- Holds a thin plastic cover on a strut of a patrol robot, and shows as a pale inlay in the cover's window.
- Datum: the plane through the axes of two parallel 12 mm steel rods, 30 mm apart; y runs up them from their lower bend. They are straight from y = 7 to 169.
- The cover's wall lies 21 to 24 mm in front of that plane. Its window is 41 mm wide, from y = 8.5 to 182.5, with lower corners of 15.5 mm radius. The cover is bonded to this part from outside.
- Behind the rods lie two clamp plates, 44 × 20 mm, centred at y = 45 and 135. Each has one 4.2 mm tapping screw reaching 10 mm in front of the plane.
- Load: a hand pressing with 100 N.
- Sun and rain, -10 to +40 °C. 400 a year.

Sunlight and a visible face point to ASA, moulded in its final colour so that scratches don't show paint. Face, ledge and saddles come out of the mould as one piece, with no side slides.

The inlay is 40 mm wide and ends at y = 182, leaving 0.5 mm round it in the window. It stands 0.6 mm below the cover's face, so knocks meet the cover first. A flange 45 mm wide and 1.5 mm thick lies behind the window's sides and foot and takes the glue.

From the flange, four ribs reach back to the rods' axes and end in half-round saddles. They stand in pairs over the clamps, so the screws pull them straight onto the rods. Even 100 N on a single rib is only about 2.4 N/mm² in its saddles. The ribs taper from 2.4 mm by 1° a side.

Between each pair a 9.2 mm pillar has a 3.6 mm hole for the tapping screw.

Ribs and pillars that are too thick leave sink marks on the visible face. It is 4 mm thick with its flange, and 60% of that is the usual limit: hence the ribs' 2.4 mm at the root, where 2.8 mm would be 70%. The pillars' walls, 3 mm at the foot, are 75%. They can't be thinned, since a 4.2 mm screw wants a pillar of about twice its diameter. Instead, each pillar has a groove round its foot, 2 mm wide and 1 mm deep, in the back of the flange. The face is 3 mm thick there, and the thickest spot under a pillar's wall measures 3.7 mm, less than the 4 mm beside it. The holes end level with the grooves' floors, 3 mm behind the face; 2 mm shallower, they would leave a lump 5 mm thick.

The model, in FreeCAD:

```python
"""Strut core. Sits on the rods with eight saddles, two on each rib, carries the shroud, and shows in its window."""

import math

import FreeCAD as App
import Part
from FreeCAD import Vector

WALL = 3
GLUE, MOULD_DRAFT = 0.1, 1  # bond line; draft of injection-moulded pieces
SIDES = (1, -1)  # right, left
ROD_D = 12
ROD_PITCH = 30
SHROUD_FRONT = 24
INLAY_W = 40
INLAY_FROM = 9
INLAY_TO = 182
CLAMP_YS, CLAMP = (45, 135), (44, 20, 3)
CLAMP_SPOTS = [(0, y) for y in CLAMP_YS]


def drafted_rounds(spots, d, z0, z1, draft):
    """Round bosses of diameter d at z0, narrowing to z1."""
    height = abs(z1 - z0)
    end_r = d / 2 - height * math.tan(math.radians(draft))
    return [Part.makeCone(d / 2, end_r, height, Vector(x, y, z0), Vector(0, 0, z1 - z0)) for x, y in spots]


def rectangle(width, depth, y, z):
    """A rectangular wire centred on x = 0."""
    w, d = width / 2, depth / 2
    return Part.makePolygon([
        Vector(-w, y - d, z),
        Vector(w, y - d, z),
        Vector(w, y + d, z),
        Vector(-w, y + d, z),
        Vector(-w, y - d, z),
    ])


RODS = [(s * ROD_PITCH / 2, 0) for s in SIDES]


def inlay_plate(z, thickness, more=0):
    half, low = INLAY_W / 2 + more, INLAY_FROM - more
    plate = Part.makeBox(2 * half, INLAY_TO - low, thickness, Vector(-half, low, z))
    for radius, y in ((15 + more, low), (3, INLAY_TO)):
        corners = [e for e in plate.Edges
                   if e.BoundBox.ZLength > thickness / 2 and abs(e.CenterOfMass.y - y) < 0.01]
        plate = plate.makeFillet(radius, corners)
    return plate


CORE_LEDGE = SHROUD_FRONT - WALL - GLUE
PILLAR_D, GROOVE = 9.2, (2, 1)  # a groove round each pillar's foot, its width and depth, keeps sink marks off the face

back = CORE_LEDGE - 1.5
foot = back + GROOVE[1]  # the pillars stand on the grooves' floors

core = inlay_plate(back, 1.5, 2.5).fuse(inlay_plate(CORE_LEDGE, WALL - 0.5))
core = core.cut(drafted_rounds(CLAMP_SPOTS, PILLAR_D + 2 * GROOVE[0], back, foot, MOULD_DRAFT))

ribs = []
narrower = 2 * back * math.tan(math.radians(MOULD_DRAFT))
for y in [y + s * (CLAMP[1] / 2 - 1.5) for y in CLAMP_YS for s in SIDES]:
    root = rectangle(CLAMP[0], 2.4, y, back)  # 60% of the face's thickness
    tip = rectangle(CLAMP[0] - narrower, 2.4 - narrower, y, 0)
    ribs.append(Part.makeLoft([tip, root], True, True))

pillars = drafted_rounds(CLAMP_SPOTS, PILLAR_D, foot, 0, MOULD_DRAFT)
core = core.multiFuse(ribs + pillars).removeSplitter()

rods = [Part.makeCylinder(ROD_D / 2, INLAY_TO, Vector(x, 0, z), Vector(0, 1, 0)) for x, z in RODS]
bores = drafted_rounds(CLAMP_SPOTS, 3.6, 0, foot, MOULD_DRAFT / 2)
core = core.cut(rods + bores)

result = core.removeSplitter()
Part.show(result)
```
